- Where it sits: on the outer end of a robot's lower arm, centred on the elbow axis.
- What it does: closes the arm's open head and lets an 18 mm wire bundle out along the axis. The bundle twists through 250° as the elbow moves.
- Arm's face (datum, height 0): a flat ring, 176 mm inside and 223 mm outside.
- Above it a wiring duct turns with the forearm. Its collar, 76 mm inside and 114 mm outside, has its end at height 56 mm. Beyond the collar the duct's underside is at 59 mm.
- Wires must not meet a sharp edge, and chips should not fall in.
- Loads are small: knocks, and a pull from the wires.
- Oil mist. 800 a year.

Cap and duct turn against each other, so they may not touch, yet the gap should be small. I bring the cap's rim up to 52 mm, 4 mm below the duct's collar. The rim is 15 mm wide round a 94 mm opening, and its edges are rounded by 2 to 3 mm for the wires.

From there a cone widens to 216 mm at the joint, inside the arm's 223 mm face. Its roof is 7 mm thick, which sand-cast A356 fills easily. The casting is made over a core; only the joint face, holes and counterbores are machined. It is then tumbled and painted.

Six M6 screws stand on a 197 mm circle. The cone is about 23 mm high there, so 11 mm counterbores take the heads down to 9 mm above the joint.

The model, in FreeCAD:

```python
"""Elbow cap."""

import math
import FreeCAD as App
import Part
from FreeCAD import Vector


def polar(radius, angle):
    return radius * math.cos(math.radians(angle)), radius * math.sin(math.radians(angle))


def ring(d, number):
    return [polar(d / 2, 360 * k / number) for k in range(number)]


CLEARANCE = 6.6
SINK_D = 11
STOCK = 3
HEAD_R = 115
ELBOW_CAP = [(85, -STOCK), (108, -STOCK), (107.5, 12, 6), (80, 46, 10), (64, 46, 3), (62, 52, 2), (47, 52, 2), (48, 39, 3), (76, 39, 6), (84, 24, 10)]
CAP_SCREWS = ring(197, 6)
GRIP = 9


def outline(corners):
    """A polygon whose corners are rounded where they name a radius."""
    runs = []
    for before, corner, after in zip(corners[-1:] + corners[:-1], corners, corners[1:] + corners[:1]):
        here = Vector(corner[0], 0, corner[1])
        if len(corner) < 3:
            runs.append([here])
            continue
        back = (Vector(before[0], 0, before[1]) - here).normalize()
        ahead = (Vector(after[0], 0, after[1]) - here).normalize()
        half = back.getAngle(ahead) / 2
        leg, bulge = corner[2] / math.tan(half), corner[2] / math.sin(half) - corner[2]
        runs.append([here + back * leg, here + (back + ahead).normalize() * bulge, here + ahead * leg])
    edges = []
    for run, following in zip(runs, runs[1:] + runs[:1]):
        if len(run) == 3:
            edges.append(Part.Arc(*run).toShape())
        edges.append(Part.LineSegment(run[-1], following[0]).toShape())
    return Part.Face(Part.Wire(edges))


def passing(x, y):
    """Clearance holes, drilled from the joint face."""
    return Part.makeCylinder(CLEARANCE / 2, GRIP + 2.5, Vector(x, y, -0.5))


def sunk(x, y, depth):
    """Counterbores or spot faces under the heads."""
    return Part.makeCylinder(SINK_D / 2, depth + 0.5, Vector(x, y, GRIP))


cap = outline(ELBOW_CAP).revolve(Vector(0, 0, 0), Vector(0, 0, 1), 360)

# Joint face
cap = cap.cut(Part.makeCylinder(HEAD_R, STOCK + 1, Vector(0, 0, -STOCK - 1)))

# Elbow cap screw
for x, y in CAP_SCREWS:
    cap = cap.cut(sunk(x, y, 24))
for x, y in CAP_SCREWS:
    cap = cap.cut(passing(x, y))

result = cap
Part.show(result)
```
